A pusher propeller has to be held on a plain motor shaft, with no flat or key, and come off again for service. Design the piece that grips the shaft.

All distances run aft from the motor's base. The shaft is 5 mm across and ends at 23. Round your piece sits a driver, from 11 to 24. Its bore tapers from 10.1 mm at its front to 8.6 mm at 18.5, then runs straight. Next comes the propeller's yoke, 24 to 34, with an 8 mm bore that your piece must centre. Last is a spinner nut with an M6 x 1 thread 17 mm deep, starting at 34. It pulls your piece aft and clamps the rest. Peak torque is 0.8 N m at about 8,300 rpm, outdoors. One per aircraft, 1,000 a year.

With no key, friction must carry 0.8 N m at a 2.5 mm radius, or 320 N. A split cone does this: the nut draws it into the driver and the jaws close on the shaft. With friction of 0.15 and a 5.7° half angle, that takes about 540 N of pull, only 27 MPa in the M6 thread.

It is turned from 7075-T6 bar, strong enough for thin jaws and a small thread. The cone runs from 10.4 mm at 9.5 to 8 mm at 21.5, so it starts ahead of the driver and can still draw in. Two crossed saw cuts, 0.8 mm wide and 13 deep, make four jaws.

The 5 mm bore is 14 deep and reaches just past the shaft's end. A 7.96 mm shank runs on to 30 and centres the yoke. The thread starts inside the yoke, so the nut clamps the yoke and never bottoms on the shoulder. It ends at 49, 15 mm into the nut.

The part in build123d (millimetres):

```python
"""Collet."""

from build123d import *

SHAFT_D = 5
COLLET_AT, COLLET_CONE, COLLET_D, COLLET_BORE, SLIT = 9.5, (10.4, 12), 8, 14, (0.8, 13)
COLLET_SHOULDER = 30
COLLET_END = 49
COLLET_THREAD = 6
FIT = 0.04
ON = (Align.CENTER, Align.CENTER, Align.MIN)


def turned(*points):
    """A solid of revolution about z from (radius, z) corners."""
    with BuildPart() as solid:
        with BuildSketch(Plane.XZ):
            Polygon(*points, align=None)
        revolve(axis=Axis.Z)
    return solid.part


def cone_radius(z):
    return COLLET_CONE[0] / 2 + (COLLET_D - COLLET_CONE[0]) / 2 * (z - COLLET_AT) / COLLET_CONE[1]


CONE_END = COLLET_AT + COLLET_CONE[1]
SHANK_R = (COLLET_D - FIT) / 2
COLLET_PROFILE = [(cone_radius(COLLET_AT), COLLET_AT), (SHANK_R, CONE_END + 0.2), (SHANK_R, COLLET_SHOULDER - 0.4), (SHANK_R - 0.4, COLLET_SHOULDER),
                  (COLLET_THREAD / 2, COLLET_SHOULDER), (COLLET_THREAD / 2, COLLET_END - 0.8), (COLLET_THREAD / 2 - 0.8, COLLET_END)]

with BuildPart() as collet:
    add(turned((0, COLLET_AT), *COLLET_PROFILE, (0, COLLET_END)))
    with Locations((0, 0, COLLET_AT)):
        Cylinder(SHAFT_D / 2, COLLET_BORE, align=ON, mode=Mode.SUBTRACT)
        Cylinder(SHAFT_D / 2 - 0.1, COLLET_BORE + 1, align=ON, mode=Mode.SUBTRACT)
        Cone(SHAFT_D / 2 + 0.3, SHAFT_D / 2, 0.3, align=ON, mode=Mode.SUBTRACT)
        with PolarLocations(0, 2, angular_range=180):
            Box(2 * COLLET_D, *SLIT, align=ON, mode=Mode.SUBTRACT)

result = collet.part
```
